An oven door needs an inner screen that keeps its glass wool in place and leaves a path for cooling air behind the outer skin. Depths are from the skin's outer face, other sizes from the door's centre. A window pack, 470 x 280 mm, has its front face 17.2 mm deep, with M4 threads at ±245 and ±150 mm in 8 mm posts beside it that end level with that face, and must stay clear to look through. The skin carries stiffeners that reach 14.8 mm deep, and an outer pane that ends at 5.8 mm. Hinge arms leave 666 mm of width between them. The wool, 27 mm thick, lies on the oven's side, and the oven reaches 450 °C when it cleans itself. Yearly need: 100,000.

Between the stiffeners at 14.8 mm and the pack at 17.2 mm there is room for a single flat sheet. I use 0.8 mm stainless 430, screwed straight to the pack's posts, so that it lies on the pack's front face. It then clears the stiffeners by 1.6 mm and leaves 10.6 mm for air behind the outer pane. Bare stainless stands the heat and reflects some of it, and needs no coat.

The panel is 660 x 498 mm, 3 mm short of the hinge arms on each side. All four edges turn 20 mm toward the oven, which makes a tray that holds the wool by its edges and stiffens the sheet. Corners are relieved, so one stamping and four bends make it.

The window is 450 x 260 mm, so the sheet laps the pack by 10 mm all round and no wool shows. Four 4.5 mm holes meet the pack's threads.

The model, in CadQuery:

```python
"""Door baffle. Holds the wool and screens the skin from it; screwed to the window pack.
The origin is on the door's centre line; z = 0 is the face toward the skin, 16.4 mm deep from the skin's outer face. z points to the oven, y up."""

import cadquery as cq

T = 0.8
CLEAR = 4.5


def mirrored(*points):
    return [(s * x, y) for x, y in points for s in (-1, 1)]


PANES = (470, 280, 23)
PANE_SCREWS = mirrored((245, -150), (245, 150))
BAFFLE = (660, 498, 20)


def channel(w, length, h):
    """Bent sheet on z = 0 that runs along y, with a flange turned up at each side. Inner radii are one thickness."""
    outside = (
        cq.Workplane("XY")
        .box(w, length, h, centered=(True, True, False))
        .edges("|Y and <Z")
        .fillet(2 * T)
    )
    inside = (
        cq.Workplane("XY", origin=(0, 0, T))
        .box(w - 2 * T, length, h, centered=(True, True, False))
        .edges("|Y and <Z")
        .fillet(T)
    )
    return outside.cut(inside)


def tray(w, d, h):
    """A panel on z = 0 with flanges of this height turned up, and relieved corners."""
    relief = 2 * T + 1
    sides = channel(w, d - 2 * relief, h)
    ends = channel(d, w - 2 * relief, h).rotate((0, 0, 0), (0, 0, 1), 90)
    return sides.union(ends)


window = (
    cq.Workplane("XY")
    .rect(PANES[0] - 20, PANES[1] - 20)
    .extrude(3, both=True)
    .edges("|Z")
    .fillet(12)
)
screws = cq.Workplane("XY").pushPoints(PANE_SCREWS).circle(CLEAR / 2).extrude(3, both=True)

result = tray(*BAFFLE).cut(window).cut(screws)
```
